- Takes the welding current off a turning chuck, so that it doesn't pass through the chuck's bearing.
- Sits on the flat, bare back of a steel faceplate 40 mm thick and turns with it, at up to 2.1 rpm.
- Two sprung brushes press on it from a fixed plate 56 mm behind the faceplate. Each face is 32 mm wide and 40 mm high; centres lie 115 mm to either side of the chuck's axis and 164 mm below it. Their holders, 48 mm wide and 72 mm high about the same centres, stand 38 mm off that plate.
- Current: 500 A in all, for as long as a weld lasts.
- The bearing around it has a bore of 572 mm.
- Dust and some grease; the gap is closed off from spatter.
- One per machine, 30 machines a year.

From the chuck's axis, the brushes' corners lie between 175 and 226 mm. The track must cover that band all the way round, so the outside diameter is 460 mm, which leaves 4 mm beyond the brush. The bore is 290 mm. That gives room for four M8 screws on a 320 mm circle, whose heads end 8 mm inside the brushes' path and can stand proud. They do sweep past the holders' inner corners, which end 12 mm from the ring: a cap screw's 8 mm head clears them by 4 mm.

Copper keeps the contact cool and doesn't rust under the brush as the steel behind it would. At a screw hole the ring is 76 x 6 mm, 456 mm2, so even the full 500 A round one side is only 1.1 A/mm2. The 6 mm also stays flat when screwed down and leaves metal to wear. It is laser-cut from plate, with four 9 mm holes and no other work. Both faces stay bare: one for the brushes, one for the joint to the faceplate.

The part in CadQuery (millimetres):

```python
"""Return ring."""

import cadquery as cq

CLEAR = {3: 3.4, 4: 4.5, 5: 5.5, 6: 6.6, 8: 9, 10: 11, 12: 13.5, 16: 17.5}  # clearance holes, ISO 273

RETURN_T = 6

result = (
    cq.Workplane("XY")
    .circle(460 / 2)
    .circle(290 / 2)
    .extrude(RETURN_T)
    .faces(">Z")
    .workplane(origin=(0, 0, RETURN_T))
    .polarArray(160, 0, 360, 4)
    .hole(CLEAR[8])
)
```
